The lower half of a cold chamber holds two of its three drawers and catches the condensate. Heights are from the floor's underside at the front end, depths from that end. The ends sit in plastic seats 167.5 wide, 302 apart, and the rear seat lies 5.3 lower so that water runs to a drain there. Drawers 143.4 wide run level on ball slides that need 10 to 10.5 on each side. The slides fasten with M4 screws 37.5 and 261.5 back, at heights 18 and 83. An open drawer with two full plates, pressed with 20 N, loads each front screw with about 27 N down and each rear one with 11 N up. An upper half of the same width meets this one on a level line at 115. The air is at 4 °C and damp, and the floor is rinsed; 300 are made yearly.

Water decides the form: the floor and both walls are one folded sheet, so the only wet joints are those with the seats at its ends. I choose 1.5 mm 5052 aluminium, laser-cut and folded. It spreads the cold evenly and stands rinsing.

Outside it is 167 mm wide and 302 mm long. That leaves 163.9 mm inside, or 10.25 mm for each slide, in the middle of the permitted range. This folded width and the drawer's set it.

The floor falls 1 degree while the drawers stay level. So the walls' top edges are cut at a slant, 115 mm above the floor's underside in front and 120.3 mm at the back, and the upper half's edge can be straight. The rows of slide holes lean by the same degree. The eight holes are 5.4 mm, for clinched M4 nuts, because 1.5 mm of aluminium holds only two turns of an M4 thread, which can strip when the screw is tightened. The 27 N from the drawer is small beside the pull of a tightened screw.

The part in FreeCAD (millimetres):

```python
"""Liner trough. Its floor lies level here, so the edges of its walls lean by the fall."""

import math

import FreeCAD as App
import Part
from FreeCAD import Vector

T = 1.52  # all aluminium sheet, and its inside bend radius
BEND = 2 * T
CLINCH = {3: (4.2, 6.3, 1.5), 4: (5.4, 7.9, 2)}  # hole, body diameter, body height
WIDTH = 194
INSIDE_X = WIDTH / 2 - T
BULKHEAD_Y = 315
SIDE_FOAM = 12
BACK_FOAM = 10
BACK_T = 3
LINER_X = INSIDE_X - SIDE_FOAM
LINER_L = BULKHEAD_Y - BACK_FOAM - BACK_T
LINER_SEAM = 133
FLOOR_Z, FALL = 18, 1  # the floor falls by so many degrees to the drain
DRAWER_PITCH = 65
LEVELS = [k * DRAWER_PITCH for k in range(3)]
SLIDE_Y = 0.5
SLIDE_Z = 36
CABINET_HOLES = (37, 261)


def bend(side, radius, upward):
    """A quarter arc between the floor and the wall on one side, drawn at y = 0."""
    x = LINER_X - BEND
    slant = radius * math.sqrt(0.5)
    low = Vector(side * x, 0, BEND - radius)
    middle = Vector(side * (x + slant), 0, BEND - slant)
    high = Vector(side * (x + radius), 0, BEND)
    return Part.Arc(low, middle, high) if upward else Part.Arc(high, middle, low)


SLIDE_SCREWS = [(SLIDE_Y + y, SLIDE_Z + z) for z in LEVELS for y in CABINET_HOLES]
FLOOR_AT = App.Placement(Vector(0, 0, FLOOR_Z), App.Rotation(Vector(1, 0, 0), -FALL))

level = FLOOR_AT.inverse()

# floor with both bends
arcs = [bend(-1, BEND, False), bend(1, BEND, True), bend(1, T, False), bend(-1, T, True)]
edges = []
for k, arc in enumerate(arcs):
    following = arcs[(k + 1) % 4]
    edges += [arc.toShape(), Part.LineSegment(arc.EndPoint, following.StartPoint).toShape()]
floor = Part.Face(Part.Wire(edges)).extrude(Vector(0, LINER_L, 0))

# side walls
top = [level.multVec(Vector(0, y, LINER_SEAM)) for y in (LINER_L, 0)]
outline = [Vector(0, 0, BEND), Vector(0, LINER_L, BEND), *top, Vector(0, 0, BEND)]
wall = Part.Face(Part.makePolygon(outline)).extrude(Vector(T, 0, 0))
walls = [wall.translated(Vector(x, 0, 0)) for x in (-LINER_X, LINER_X - T)]
trough = floor.multiFuse(walls).removeSplitter()

# slide screw holes, each through both walls; those of the top drawer pass above the walls and cut nothing
holes = [
    Part.makeCylinder(CLINCH[4][0] / 2, 2 * LINER_X + 2, level.multVec(Vector(-LINER_X - 1, y, z)), Vector(1, 0, 0))
    for y, z in SLIDE_SCREWS
]
trough = trough.cut(holes)

result = trough
Part.show(result)
```
